Fingers and spilt liquid must be kept off a small pinion that drives a turntable. Measured from the turntable's axis at the top of the lid that carries it, the pinion stands at (0, 89), is 38 mm across its teeth and reaches 13.5 mm high; its shaft ends at 14 mm. It meshes with a ring gear of 148 mm diameter on the axis, so that side has to stay open. The turntable itself, 160 mm across, turns just above the gear. M4 screws come up through the lid at (±38, 100), and the lid ends at y = 122.5. Cleaning is with 70% ethanol. There is no load beyond a knock from a hand, and 150 pieces a year don't pay for a mould.

Without a mould, a solid block is the cheapest cover: acetal, 136 x 52 x 24 mm with 5 mm corners, milled in two set-ups. It stands ethanol and needs no coating.

It reaches from y = 65 to 117, still on the lid. Its front is hollowed to a radius of 82 mm about the turntable's axis, which leaves 2 mm along the turntable's edge, out to x = ±50.

From below, a round pocket is milled about the pinion's axis, 46 mm across for the first 10 mm and 18 mm across from there up to 16 mm. It leaves 4 mm round the teeth, 2 mm round the pinion's 14 mm hub and 2 mm over the shaft. The pocket breaks out through the front face in an opening about 42 mm wide, and there the pinion reaches the gear. Behind it 5 mm of wall remains, and 8 mm above.

The hollow front and the step in the pocket keep fingers off the teeth. With a straight front at y = 83, a gap would stay open over the teeth, 3 mm in the middle and 6 mm at the ends of the opening, and it would widen to 17 mm at x = ±45, so a fingertip could slide in from the side. The step is there because the turntable's top is only 12 mm above the lid: with the pocket 46 mm across all the way up to 16 mm, a window 4 mm high would stay open to the teeth. These end at 7.5 mm, so the wide part can stop at 10 mm. Fingers then can't reach the teeth; a fingertip can at most touch the smooth hub, through what is left of the window, 11 mm wide. Liquid that runs off the turntable's edge will still drip onto the teeth, and no cap can stop that: this part of the need stays unmet. The pinion is stainless steel, but right below it the lid has a 22 mm hole over the motor, and liquid can run in there. I ask the lid's designer to leave a rim 26 mm across standing round this hole, level with the lid's top, when the 2 mm recess is milled, so that what lies in the recess drains away instead.

Two M4 threads, 12 mm deep, go up from the underside, so the top stays closed and easy to wipe.

The model, in CadQuery, shows the cap alone, without the lid and its rim.

```python
"""Pinion cap; the origin is on its underside, midway between the screws, on the lid at (0, 100) from the turntable's axis."""

import cadquery as cq

PITCH = {3: 0.5, 4: 0.7, 5: 0.8, 6: 1, 8: 1, 10: 1.5}  # coarse threads, except the fine M8 x 1
MODULE = 2
PINION_Z = 17
RING_Z = 72
TURN_Y = MODULE * (RING_Z + PINION_Z) / 2
CAP, CAP_Y, CAP_BACK, CAP_SCREW_X = (136, 52, 24), 100, 117, 38
CAP_FRONT_R = 82  # about the turntable's axis, 2 mm off its edge
CAP_ROOMS = [(46, 10), (18, 16)]  # round the teeth, and round the hub and shaft

CAP_SCREWS = [(-CAP_SCREW_X, CAP_Y), (CAP_SCREW_X, CAP_Y)]


def tap(m, places, depth):
    """Blind thread; the core hole goes three pitches deeper."""
    return places.cboreHole(m - PITCH[m], m, depth, depth + 3 * PITCH[m])


cap = (
    cq.Workplane("XY")
    .center(0, CAP_BACK - CAP_Y - CAP[1] / 2)
    .box(*CAP, centered=(True, True, False))
    .edges("|Z")
    .fillet(5)
)
hollow = cq.Workplane("XY").center(0, -CAP_Y).circle(CAP_FRONT_R).extrude(CAP[2])
cap = cap.cut(hollow)
for d, depth in CAP_ROOMS:
    room = (
        cq.Workplane("XY")
        .center(0, TURN_Y - CAP_Y)
        .circle(d / 2)
        .extrude(depth)
    )
    cap = cap.cut(room)
screws = (
    cap.faces("<Z")
    .workplane(origin=(0, 0, 0))
    .pushPoints([(x, 0) for x, _ in CAP_SCREWS])
)
cap = tap(4, screws, 12)

result = cap
```
